- Joins a robot's upright wrist tube to the gripper below it.
- Datum: the tube's axis, and the gripper's flat top.
- Tube: steel, 88.9 mm outside, 3 mm wall, welded on.
- Gripper: M8 threads at x ±52, y ±80 mm; central opening of 70 mm.
- At the tube's top, 214.5 mm up, six M8 screws on a 115 mm circle, the first on the x axis, hold tube and gripper to the robot. They are driven from below, outside the tube.
- Loads: about 100 kg in all with a sack; up to 610 N m about the axis when the wrist starts and stops.
- Dusty hall; fitters change the gripper there. 120 a year.

The torque matters more than the weight. Four screws 95 mm from the axis share 610 N m as 610 / (4 x 0.095) = 1.6 kN each, little for an M8.

The foot is a plate of S235, 136 x 190 x 9.53 mm, laser-cut with rounded corners and a 70 mm bore like the gripper's. S235 welds well to a thin tube. The screw holes are drilled after welding, because the seam round the tube pulls the plate.

The plate would hide the six screws at the tube's top. Six holes of 11 mm on the same 115 mm circle let a long bit through, so the tube comes off the robot without being cut or turned. This circle also sets the width: 136 mm leaves 5 mm of steel beside the outermost holes.

The part in CadQuery (millimetres):

```python
"""Tube foot."""

from math import cos, radians, sin
import cadquery as cq

T10 = 9.53
CLEAR = {3: 3.4, 4: 4.5, 5: 5.5, 6: 6.6, 8: 9, 10: 11, 12: 13.5}


def polar(r, angle):
    return r * cos(radians(angle)), r * sin(radians(angle))


def circle(d, count, first=0):
    return [polar(d / 2, first + k * 360 / count) for k in range(count)]


def grid(xs, ys):
    return [(x, y) for x in xs for y in ys]


def both(half, middle=0):
    return middle - half, middle + half


TOOL_CIRCLE = circle(115, 6)
TUBE_FLANGE_BORE = 70
TUBE_FOOT, TUBE_FOOT_GRID = (136, 190), grid(both(52), both(80))

result = (
    cq.Workplane("XY")
    .rect(*TUBE_FOOT)
    .extrude(T10)
    .edges("|Z")
    .fillet(12)
    .faces(">Z")
    .workplane(origin=(0, 0, T10))
    .hole(TUBE_FLANGE_BORE)
    .pushPoints(TUBE_FOOT_GRID)
    .hole(CLEAR[8])
    .pushPoints(TOOL_CIRCLE)  # a long bit reaches the tool screws through these
    .hole(11)
)
```
